- Insulates a needle-wound coil from the iron of a stator slot in a 480 V motor.
- Slot section, x from the shaft's axis along the slot's middle: corners at (31.5, ±4.30), (44.5, ±7.78) and (46.6, 0), all R0.75. The mouth toward the bore is 3 wide and must stay open for the needle.
- The stack is 151 long, within 0.25. At each end a moulded insulator has a brim 4.7 off the iron, which may serve as a stop.
- At least 5 mm of surface path from copper to iron at the ends.
- Windings reach 125 °C in service; insulation class 155 °C.
- It goes in from one end before winding and is varnished in afterwards.
- Twelve per motor, 60,000 a year.

The slot has the same section from end to end, so the liner is an extruded profile, sawn to length. Folded film would spring open and leave loose corners in the needle's way. PPSU suits the 155 °C class.

The wall is 0.5 mm and follows the slot with 0.1 mm of play, so the liner slides through 151 mm of stacked sheets. It wraps behind the tooth tips and ends in two lips 3.4 mm apart. They stand just outside the 3 mm mouth, so the needle passes freely.

The length is 160.3 mm on a stack of 151 mm, which leaves a cuff of 4.65 mm at each end when the liner is centred. The path from coil to iron runs over the 0.5 mm end and down the cuff, 5.15 mm in all. The brims leave 0.05 mm at each end. A liner with a fixed length of 160 mm, pushed fully to one side, would have only 4.8 mm at the other. On the longest stack, 151.25 mm, that would fall to 4.55 mm, and even a centred liner would have only 4.9 mm.

So a fixed length would miss the 5 mm by up to 0.45 mm, and the liner is sawn to the measured stack plus 9.3 ± 0.1 mm. The saw's stop is set once for the twelve liners of a stack. Even the longest fits between the brims, which stand 9.4 mm further apart than the stack is long. The shortest, pushed against one brim, keeps a cuff of 9.2 - 4.7 = 4.5 mm at the other end, and with the 0.5 mm wall that makes the 5 mm.

The part in build123d (millimetres):

```python
"""Slot liner."""

import math
from build123d import *

STACK_L = 148
SLOTS = 12
TOOTH_W = 8
SLOT_FLOOR = 45
SLOT_TIP = 31.5
SLOT_R = 0.75
HALF_PITCH = 180 / SLOTS
STEP_L = 3
IRON_L = STACK_L + STEP_L
LINER_T, LINER_CUFF, LINER_LIP, LINER_PLAY = 0.5, 4.5, 1.7, 0.1  # the shortest cuff and the wall give 5 mm of creepage from coil to stack
LINER_SPARE = 0.3  # keeps that cuff when the liner lies against a brim; sawn to the measured stack plus 9.3 +/- 0.1
LINER_L, LINED = IRON_L + 2 * LINER_CUFF + LINER_SPARE, LINER_PLAY + LINER_T


def turned(point, angle):
    c, s = math.cos(math.radians(angle)), math.sin(math.radians(angle))
    return (point[0] * c - point[1] * s, point[0] * s + point[1] * c, *point[2:])


def mirrored(half):
    return half + [(p[0], -p[1], *p[2:]) for p in reversed(half) if abs(p[1]) > 1e-9]


def rounded(corners):
    """Start, crown and end of the arc at each corner (x, y, radius)."""
    spots, rounds = [Vector(*c[:2]) for c in corners], []
    for k, (spot, (*_, radius)) in enumerate(zip(spots, corners)):
        back, ahead = (spots[k - 1] - spot).normalized(), (spots[(k + 1) % len(spots)] - spot).normalized()
        half = math.radians(back.get_angle(ahead)) / 2
        tangent, crown = radius / math.tan(half), radius / math.sin(half) - radius
        rounds.append((spot + back * tangent, spot + (back + ahead).normalized() * crown, spot + ahead * tangent) if radius else (spot,))
    return rounds


def outline(corners):
    """A face from corners (x, y, radius)."""
    rounds = rounded(corners)
    with BuildSketch() as face:
        with BuildLine():
            for before, this in zip([rounds[-1], *rounds], rounds):
                Line(before[-1], this[0])
                if len(this) == 3:
                    ThreePointArc(*this)
        make_face()
    return face.sketch


def slot_corners(inset=0.0):
    """Half a slot about +x, from its floor's middle to the back of the tooth tip."""
    t, deep, flank, x = math.radians(HALF_PITCH), SLOT_FLOOR - inset, TOOTH_W / 2 + inset, SLOT_TIP + inset
    spots = [(deep / math.cos(t), 0), turned((deep, -flank), HALF_PITCH), (x, x * math.tan(t) - flank / math.cos(t))]
    return [(*p, SLOT_R - inset) for p in spots]


def liner_corners():
    """The liner's section: round the slot from one lip to the other, and back along its inside."""
    lip = [(SLOT_TIP + LINER_PLAY, LINER_LIP, 0), (SLOT_TIP + LINED, LINER_LIP, 0)]
    return mirrored(slot_corners(LINER_PLAY) + lip + slot_corners(LINED)[::-1])


with BuildPart() as liner:
    extrude(outline(liner_corners()), amount=LINER_L, dir=(0, 0, 1))

result = liner.part
```
